Each main joint of a training robot turns in two angular contact bearings, 40 × 62 × 12 mm, mounted back to back. Their outer rings rest on either side of a shoulder in the housing, at most 6 mm wide and 55 mm in bore. The bearings are a matched pair: they have the right preload when their inner rings are held exactly as far apart as that shoulder is wide.

Design the piece that holds the inner rings apart. It sits on the 40 mm shaft journal, part of which is ground for a press fit and may measure up to 40.016 mm. The inner rings' faces reach out to 50.5 mm. A nut clamps the stack with up to 10 kN. The piece turns with the shaft, in grease. Shoulders come out up to a few hundredths narrower than 6 mm, and the fitter can measure each one. Three joints per robot make 450 a year.

The only size that matters here is the length, and it differs from housing to housing. So I make a plain ring, which the fitter laps to the measured width of its own shoulder. It is turned to 6.04 ± 0.01 mm, which leaves 0.03 to 0.05 mm to lap where a shoulder is the full 6 mm wide, and more where it is narrower. Turned to 6 mm, it would have nothing to lap at the widest shoulders, and a ring a hundredth short would preload those bearings too hard. A plain ring laps flat easily; any step or flange would be in the way.

It is turned, bored and parted from C45 tube in one chucking. The bore is 40.1 mm, which passes the largest journal with more than 0.08 mm to spare and so never disturbs the rings' seating.

The outside is 47 mm. That stays within the inner rings' faces and leaves 4 mm to the housing's bore, so the turning ring can't touch the standing shoulder. The face is π × (23.5² − 20.05²) = 472 mm², and 10 kN presses on it with 21 MPa. Steel hardly shortens under that, so the preload stays as lapped. The edges are left without a chamfer, to keep the full face; lapping takes off the burr.

The part in CadQuery (millimetres):

```python
"""Joint spacer, as turned. The fitter laps it to the width of the housing's shoulder, so that the matched bearings have their preload when the nut clamps the inner rings solid."""

import cadquery as cq

JOINT_BEARING, JOINT_BEARING_AT = (40, 62, 12), (12, 30)
LAPPING = 0.04  # turned so much longer than the widest shoulder, within 0.01

JOURNAL_R = JOINT_BEARING[0] / 2
SHOULDER_FROM = JOINT_BEARING_AT[0] + JOINT_BEARING[2]

result = (
    cq.Workplane("XY", origin=(0, 0, SHOULDER_FROM))
    .circle(JOURNAL_R + 3.5)
    .circle(JOURNAL_R + 0.05)
    .extrude(JOINT_BEARING_AT[1] + LAPPING - SHOULDER_FROM)
)
```
